We need a propeller for a toy quadcopter, turning clockwise seen from above. It lifts 0.20 N at 16,900 rpm for about 1.15 mN m; in a full climb the motor gives 2 mN m at 22,200 rpm.

Heights are from the floor, on the motor's axis:
- Motor shaft: plain, 1.0 mm across, ending at z 33.2. The motor's nose ends at z 28.7.
- Motor cap: top z 29.3, with a 5.2 mm hole round the shaft. Its arm lid reaches z 29.4.
- Guard ring: bore 70.5 mm, from z 33 to 36.8. Ring and motor can shift by a few millimetres in a knock, and the tips must stay inside the ring's height.

A mirror-image propeller goes on the neighbouring motors. The pods for yours carry one raised dot, so make yours recognisable. Children's fingers may touch the blades. Use is at 5 to 40 °C, and 200,000 are needed yearly.

With 35.2 mm of ring radius and a few millimetres of movement to allow for, I set the blade radius at 29 mm, which leaves 6 mm. Two blades are moulded in PP, which bends rather than snaps in this temperature range, on a twisted parting that follows the blades.

The chord peaks at 9.7 mm at 20 mm radius, where the pitch is 17 degrees; it falls from 29 degrees near the hub to 13 at the tip. Edges are 0.72 mm thick. That costs some efficiency, but the mould fills and a finger meets a blunt edge.

The shaft is plain, so only a press fit drives the blade. The bore is 0.95 ± 0.03 mm and 4 mm deep with its lead-in, hence 0.02 to 0.08 mm tight. I estimate at least 3.2 mN m of grip when warm, to be tested. Such a band needs pin gauging. The 3.4 mm hub stem turns freely in the cap's hole, and one dot on each blade matches the pod.

CAD program (FreeCAD, mm):

```python
"""Clockwise propeller."""

import math
import FreeCAD as App
import Part
from FreeCAD import Vector

WALL = 1.0  # less 0.15, the height of each dot's post, whose foot is sunk in the blade
BLADE = [(1.2, 3, 32, 1.4), (5, 5.6, 29, 1.1), (10, 7.9, 24, 0.9), (15, 9.4, 20, 0.8), (20, 9.7, 17, 0.8), (24, 8.6, 15, 0.8), (26.8, 6.4, 14, 0.8), (28.3, 4, 13, 0.8), (29, 1.6, 13, 0.8)]
BLADE_Z, BLADE_CAMBER = 35, 0.04
BLADE_EDGE = 0.72
HUB_D, HUB_STEM_D, HUB_Z, HUB_TOP = 4.2, 3.4, 29.2, 37.9
HUB_BORE = 0.95
HUB_DEPTH = 4
HAND_DOTS = {-1: 1, 1: 2}  # each blade's root bears its hand's mark, and so does the foot of its pod: one dot or two
DOT_D, DOT_H, DOT_PITCH, DOT_R = 1.2, 0.3, 2.2, 6.5


def post(x, y, z0, z1, d, taper=0.0):
    """A round post, d across at z0; with taper it narrows toward z1."""
    height = abs(z1 - z0)
    base, axis = Vector(x, y, z0), Vector(0, 0, z1 - z0)
    if taper:
        far = d / 2 - height * math.tan(math.radians(taper))
        return Part.makeCone(d / 2, far, height, base, axis)
    return Part.makeCylinder(d / 2, height, base, axis)


def camber_line(row, hand, edge=0.0, middle=0.0):
    """Trailing edge, middle and leading edge of a blade's row, raised by edge and middle."""
    r, chord, angle, _ = row
    y, z = hand * chord / 2 * math.cos(math.radians(angle)), chord / 2 * math.sin(math.radians(angle))
    return [Vector(r, -y, BLADE_Z - z + edge), Vector(r, 0, BLADE_Z + BLADE_CAMBER * chord + middle), Vector(r, y, BLADE_Z + z + edge)]


def hub_bore():
    return [post(0, 0, HUB_Z, HUB_Z + HUB_DEPTH, HUB_BORE), post(0, 0, HUB_Z, HUB_Z + 0.3, HUB_BORE + 0.5, 41)]


def hub_body():
    """The hub, turned about Z, its top edge rounded."""
    r = 1.1
    top_r = HUB_D / 2 - 0.05
    lean = math.atan2(0.05, HUB_TOP - BLADE_Z)
    cx, cz = top_r + r * math.tan(lean) - r / math.cos(lean), HUB_TOP - r

    def on_round(angle):
        return Vector(cx + r * math.cos(angle), 0, cz + r * math.sin(angle))

    start, middle, end = (on_round(a) for a in (lean, (lean + math.pi / 2) / 2, math.pi / 2))
    sides = Part.makePolygon([
        end,
        Vector(0, 0, HUB_TOP),
        Vector(0, 0, HUB_Z),
        Vector(HUB_STEM_D / 2, 0, HUB_Z),
        Vector(HUB_STEM_D / 2 + 0.1, 0, BLADE_Z - 3),
        Vector(HUB_D / 2, 0, BLADE_Z - 1.7),
        Vector(HUB_D / 2, 0, BLADE_Z),
        start,
    ])
    profile = Part.Wire(sides.Edges + [Part.Arc(start, middle, end).toShape()])
    return Part.Face(profile).revolve(Vector(0, 0, 0), Vector(0, 0, 1), 360)


def propeller(hand):
    sections = []
    for row in BLADE:
        upper, lower = (camber_line(row, hand, s * BLADE_EDGE / 2, s * row[3] / 2) for s in (1, -1))
        sections.append(Part.Wire([
            Part.Arc(*upper).toShape(),
            Part.LineSegment(upper[2], lower[2]).toShape(),
            Part.Arc(*lower[::-1]).toShape(),
            Part.LineSegment(lower[0], upper[0]).toShape(),
        ]))
    blade = [Part.makeLoft(sections, True, False, False, 8)]
    for k in range(HAND_DOTS[hand]):
        blade.append(post(DOT_R + k * DOT_PITCH, 0, BLADE_Z + DOT_H, BLADE_Z + DOT_H + WALL - 0.15, DOT_D, 5))
    opposite = [s.rotated(Vector(0, 0, 0), Vector(0, 0, 1), 180) for s in blade]
    part = hub_body().multiFuse(blade + opposite)
    for tool in hub_bore() + [post(0, 0, HUB_TOP, BLADE_Z + 0.7, 1.1)]:
        part = part.cut(tool)
    return part


result = propeller(-1)
Part.show(result)
```
